If its controller overruns, the turning column of a bench robot is stopped by a dog that strikes a polyurethane sleeve, and this pin holds the sleeve on a fixed steel block. Measured from the block's top, the block has a 16 mm bore 28 mm deep, right through; the sleeve above it is 16 mm in bore, 40 mm outside and 30 mm long, and the dog strikes it from 5 mm up to its top, 168 mm from the column's axis. The drive can lean on it with 245 N m, but in a full-speed crash the pin must yield before block or column does, and be renewed in minutes; the block's underside is free. Indoors; 200 a year.

This pin has to be strong enough for the drive and soft enough for a crash. The drive pushes with 245 / 0.168 = 1.46 kN, on average 17 mm above the block. In a 16 mm pin that is 25 N m and about 63 MPa, far below the 225 MPa or more at which mild steel bar of this size yields. A crash at speed bends it, which is what I want, so I don't use a harder steel.

It is turned from bar to 15.96 mm, to slide into the bore by hand. A head 20 mm across and 3 mm thick keeps the sleeve on, yet leaves 10 mm of rubber all round to squash before the dog reaches steel. The shank is 57.7 mm long: 28 in the block and 29.7 in the sleeve, so the sleeve is nipped by 0.3 mm. An M8 thread 16 mm deep in the lower end draws it home. The drilled hole ends about 8 mm below the block's top, so the section that bends is solid.

The part in CadQuery (millimetres):

```python
"""Stop pin of J1, the column's axis. It stands head up; z = 0 is the underside of the head, 29.7 above the block's top."""

import math
import cadquery as cq

FIT = 0.04  # play of a pilot, taken off the shaft
LEAD = 0.5  # lead-in chamfer
PITCH = {3: 0.5, 4: 0.7, 5: 0.8, 6: 1, 8: 1.25, 10: 1.5, 12: 1.75}
POINT = 140  # drill point
J1_BUFFER_BORE = 16
J1_BUFFER_WIDTH = 30
SQUEEZE = 0.3  # of a sleeve under its pin's head
STOP_LOW = 108
STOP_SHOULDER = 136
STOP_PIN_HEAD = 20
PIN_HEAD_THICK = 3


def point_of(diameter):
    return diameter / 2 / math.tan(math.radians(POINT / 2))


def tapped(size, depth):
    """Cutter of a blind thread, down from the origin, drilled two pitches deeper."""
    drill = round(size - PITCH[size], 1)
    bottom = -depth - 2 * PITCH[size]
    return (
        cq.Workplane("XZ")
        .polyline([
            (0, 0),
            (size / 2, 0),
            (size / 2, -depth),
            (drill / 2, -depth),
            (drill / 2, bottom),
            (0, bottom - point_of(drill)),
        ])
        .close()
        .revolve(360, (0, 0), (0, 1))
    )


diameter = J1_BUFFER_BORE - FIT
length = STOP_SHOULDER - STOP_LOW + J1_BUFFER_WIDTH - SQUEEZE
head = STOP_PIN_HEAD

shaft = cq.Workplane("XY").circle(diameter / 2).extrude(-length).faces("<Z").edges().chamfer(1)

pin = (
    cq.Workplane("XY")
    .circle(head / 2)
    .extrude(PIN_HEAD_THICK)
    .faces(">Z")
    .edges()
    .chamfer(LEAD)
    .union(shaft)
    .cut(tapped(8, 16).rotate((0, 0, 0), (1, 0, 0), 180).translate((0, 0, -length)))
)

result = pin
```
